The core of a rolling pet ball turns on this bearing at up to 1,800 rpm. Taking its top face as zero and measuring down: a nylon journal, 7 mm across at its hub and tapering by 0.6 degrees, reaches at least 2.55 mm into it; the hub, 9.6 mm across, rests on the top face. It is pressed into an ABS sleeve with a bore of 11.2 mm and a 1.3 mm wall, down to a ledge at 2.7 mm that is open inside 4.45 mm radius. Below waits a pin head, 8.2 mm across, that lifts on it with up to 30 N when the ball is open. Drops bring 300 N sideways or 600 N down, the journal swells in damp air, and both bores scatter by 0.14 mm; 200,000 a year.

Nylon on greased acetal runs well, and at this number the bush is moulded. It is 2.7 mm high and fills the sleeve.

The bore is 7.3 mm at the top and tapers with the journal. Of the 0.3 mm of play, 0.1 is there to be lost as the bush closes in its sleeve and the journal grows. Sideways, the journal bears on about 2.25 mm, so 300 N gives 19 MPa; 600 N on the top face gives 26.

A plain press fit can't cope with the scatter. The body is only 0.02 mm over the sleeve, and eleven slim vees stand 0.15 mm proud, one every 30 degrees but at the gate's flat. They crush before they strain the thin ABS, and at 5 N each should hold about 55 N. Six would hold about 30 N, which is no more than the pin's head lifts with, and in a sleeve 0.07 mm wide of its size, where the vees bite 0.115 mm, only about 25 N: the bush could pull out with the core. Eleven should still hold about 45 N there. With a friction of 0.2 they load a tight sleeve to some 15 MPa, a third of what ABS yields at. The grip fades as the plastics creep, so bushes that have sat warm in their sleeves for a week must still hold over 30 N in a pull test. A flat, 0.5 mm deep between two vees, keeps the gate's mark off the sleeve.

The part in build123d (millimetres):

```python
"""Pivot bush, drawn upside down. Its thrust face, the top one in the ball, lies on z = 0, and z runs down into the sleeve; the bore tapers with the journal."""

from math import radians, tan
from build123d import *

DRAFT, RIB_DRAFT = 1, 0.6
LEAD_IN = 0.4
BUSH_GRIP = 0.02  # a bush's body only fills its sleeve and takes the side load; its ribs hold it in
CRUSH_RIBS, CRUSH_GRIP = 11, 0.15  # they grip by 0.3 on the diameter, twice the moulding's scatter, and hold some 55 N
CRUSH_VEE, CRUSH_CREST = 60, 0.06  # slim, so that the ribs give way and spare the ABS sleeve
JOURNAL_R = 3.5
PIVOT_SEAT_R = 5.6
PIVOT_BUSH_H = 2.7
PIVOT_PLAY = 0.2
PIVOT_CLOSURE = 0.1  # more in the bore: the bush closes in its sleeve, and the journal grows on its pin and in damp air
GATE_FLAT_X = PIVOT_SEAT_R - 0.5  # on the pivot bush, between two ribs; it keeps the gate's vestige off the sleeve
ON_BASE = (Align.CENTER, Align.CENTER, Align.MIN)


def lean(height, angle=DRAFT):
    return height * tan(radians(angle))


def corners(profile, *points):
    """The corners of a profile that lie at these points."""
    return [profile.vertices().sort_by_distance(point)[0] for point in points]


def crush_ribs(seat_r, length):
    """Vees round a bush, from z = 0 up to their lead-in."""
    height, tip_r, step = 2 * CRUSH_GRIP, seat_r - CRUSH_GRIP / 2, 360 / (CRUSH_RIBS + 1)
    with BuildPart(mode=Mode.PRIVATE) as ribs:
        with BuildSketch():
            with PolarLocations(seat_r, CRUSH_RIBS, step, 360 - step):  # none on +x, at the gate's flat
                Trapezoid(CRUSH_CREST + 2 * lean(height, CRUSH_VEE / 2), height, 90 - CRUSH_VEE / 2, rotation=-90)
        extrude(amount=length)
        Cone(tip_r + length, tip_r, length, align=ON_BASE, mode=Mode.INTERSECT)
    return ribs.part


mouth_r, seat_r = JOURNAL_R + (PIVOT_PLAY + PIVOT_CLOSURE) / 2, PIVOT_SEAT_R + BUSH_GRIP / 2
with BuildPart() as bush:
    with BuildSketch(Plane.XZ) as profile:
        Polygon((mouth_r, 0), (seat_r, 0), (seat_r, PIVOT_BUSH_H), (mouth_r - lean(PIVOT_BUSH_H, RIB_DRAFT), PIVOT_BUSH_H), align=None)
        chamfer(corners(profile, (seat_r, PIVOT_BUSH_H)), LEAD_IN)
        chamfer(corners(profile, (mouth_r, 0)), 0.3)
    revolve(axis=Axis.Z)
    add(crush_ribs(PIVOT_SEAT_R, PIVOT_BUSH_H - LEAD_IN))
    split(bisect_by=Plane.YZ.offset(GATE_FLAT_X), keep=Keep.BOTTOM)

result = bush.part
```
